On our drone's tail a pushrod moves the elevator through a small lever on the elevator's shaft. I need that lever. The elevator must turn through the same angle as the servo, up to 25° each way, and the servo's own arm is 25 mm long.

Working from the shaft's axis: the shaft is 8 mm in diameter, with a 2 mm hole across it for a hardened pin. The pushrod ends in a clevis with a 5 mm slot and a 5 mm pin, and its slot is 20 mm deep from the pin. Peak torque is 11 N m. At the end of travel the rod then pulls with about 700 N. Two hinge plates stand 7 mm to each side of the lever's middle plane. It sits outdoors under a fairing. Five a year.

Equal angles at both ends call for equal arms, so the eye sits 25 mm from the shaft. A flat lever is enough, because rod and arm move in one plane. I cut it by laser from 4.76 mm 7075, which slips into the clevis's 5 mm slot with little side play. The holes are reamed.

The cross pin carries the torque. 11 N m across the 8 mm shaft puts 1,375 N on each shear plane, or about 440 MPa in the 2 mm pin, which is why that pin is hardened. Its hole runs through the plate's edge, square to the arm, and leaves 1.4 mm of metal on either side. The hole is 2.02 mm, and the pin is set in it with retaining compound. In a press fit at 1.98 mm the 2 mm pin would stretch the hole by about 1%, while 7075 yields at 0.7%, and walls held that taut can crack outdoors.

The hub is 14 mm across, with 3 mm of wall round the shaft. The eye's end is 12 mm across and bears only 30 MPa at 700 N. Two tangents join the circles, so there is no inside corner to crack.

The part in FreeCAD (millimetres):

```python
"""Elevator horn."""

import math
import FreeCAD as App
import Part
from FreeCAD import Vector

ELEVATOR_ROOT = 17
LEVER = 4.76
TAIL_ARM = 25


def banded(pair):
    """The face that a band round two circles (x, y, radius) encloses."""
    (a, r), (b, s) = [(Vector(x, y, 0), radius) for x, y, radius in pair]
    span = (b - a).Length
    along = (b - a).normalize()
    lean = (r - s) / span
    left, right = [along * lean + Vector(-along.y, along.x, 0) * (side * math.sqrt(1 - lean * lean)) for side in (1, -1)]
    return Part.Face(Part.Wire([
        Part.Arc(a + left * r, a - along * r, a + right * r).toShape(),
        Part.LineSegment(a + right * r, b + right * s).toShape(),
        Part.Arc(b + right * s, b + along * s, b + left * s).toShape(),
        Part.LineSegment(b + left * s, a + left * r).toShape(),
    ]))


RUNNING = 0.03
BONDED = 0.02  # a hole's oversize for a pin that is set in retaining compound


def lever(length, hub):
    """A flat lever along x with an eye for a clevis pin."""
    body = banded([(0, 0, hub), (length, 0, 6)]).extrude(Vector(0, 0, LEVER))
    body.translate(Vector(0, 0, -LEVER / 2))
    return body.cut(Part.makeCylinder((5 + RUNNING) / 2, LEVER + 2, Vector(length, 0, -LEVER / 2 - 1)))


ELEVATOR_SHAFT = (8, 2 * (ELEVATOR_ROOT + 45))

horn = lever(TAIL_ARM, 7)
horn = horn.cut(Part.makeCylinder((ELEVATOR_SHAFT[0] + RUNNING) / 2, LEVER + 2, Vector(0, 0, -LEVER / 2 - 1)))
horn = horn.cut(Part.makeCylinder((2 + BONDED) / 2, 16, Vector(0, 8, 0), Vector(0, -1, 0)))

result = horn
Part.show(result)
```
